In a split furnace, a cooling-air gap surrounds the fibre heater in each half. Along the rear this gap is open at the split and needs a cover, one in each half. Sizes are from the tube's axis and the furnace's middle.

- Air must still pass from the lower gap to the upper one.
- In the lid the cover also holds up the fibre, which reaches out to 160 mm. Its share is about 60 N.
- The cover's seat lies 5 mm back from the split plane. It reaches out to 180 mm from the axis, and 520 mm to each side of the middle; air passes only outside it. M4 threads stand 173 mm from the axis, at 170 and 495 mm to each side of the middle.
- The fibre is stepped down to the seat from 139.5 mm outward; the shell's rim begins at 203 mm.
- Gas springs start 534 mm from the middle.
- The cover may run 250 K hotter than its seat.
- 120 a year.

Heat, air and growth decide this cover. It is a flat strip of 1.5 mm 304 stainless, laser-cut, as paint wouldn't last beside the fibre. With a 2.2 mm screw head on top it takes 3.7 mm of the 5 mm before the split plane.

The strip is 62 mm wide, from 140 to 202 mm off the axis. So it laps the fibre by 20 mm, which holds it in the lid, and clears the shell's rim by 1 mm. At 1,042 mm long it ends 13 mm before the gas springs.

Eighteen slots of 40 x 10 mm let the air through, six between each pair of screws, outside the fibre.

At 250 K the outer screw places move 17e-6 × 495 × 250 = 2.1 mm. The screw holes are therefore slots of 8.5 x 4.5 mm, which give an M4 screw 2.2 mm each way. The strip is symmetrical end to end and fits either half.

CAD program (CadQuery, mm):

```python
"""Rear strip. Stops short of the gas springs.

Built about its row of screws, 173 from the tube's axis: y points away from the axis, and z from the seat (z = 0) to the split plane.
"""

import cadquery as cq

SHEET = 1.5  # the cover's stainless sheet
THIN = 1.0  # stainless sheet
CLEAR = {3: 3.4, 4: 4.5, 5: 5.5, 6: 6.6, 8: 9, 14: 14.5, 16: 17.5}  # clearance holes
BODY_W = 430
RIM = 12
HEATED_L = 900
END_BLOCK = 70
CASING_X = HEATED_L / 2 + END_BLOCK
DECK_IN = 140
DECK_OUT = BODY_W / 2 - RIM - 1
BRACKET_X, DECK_SCREW_Y = (-495, -170, 170, 495), 173
STRIP_SLOT, STRIP_PITCH, STRIP_SLOTS, STRIP_SLOT_Y = (40, 10), 50, 6, 189
STRIP_CORNER = 2
STRIP_GROWTH = 4
STRIP_SLOT_X = [(a + b) / 2 + STRIP_PITCH * (k - (STRIP_SLOTS - 1) / 2) for a, b in zip(BRACKET_X, BRACKET_X[1:]) for k in range(STRIP_SLOTS)]
reach = CASING_X + THIN
slots = STRIP_SLOT_X

screw_slots = (
    cq.Workplane("XY")
    .pushPoints([(x, 0) for x in BRACKET_X])
    .slot2D(CLEAR[4] + STRIP_GROWTH, CLEAR[4])
    .extrude(SHEET)
)
air_slots = (
    cq.Workplane("XY")
    .pushPoints([(x, STRIP_SLOT_Y - DECK_SCREW_Y) for x in slots])
    .slot2D(*STRIP_SLOT)
    .extrude(SHEET)
)

cover = (
    cq.Workplane("XY", origin=(0, DECK_IN - DECK_SCREW_Y, 0))
    .box(2 * reach, DECK_OUT - DECK_IN, SHEET, centered=(True, False, False))
    .edges("|Z")
    .fillet(STRIP_CORNER)
    .cut(screw_slots)
    .cut(air_slots)
)

result = cover
```
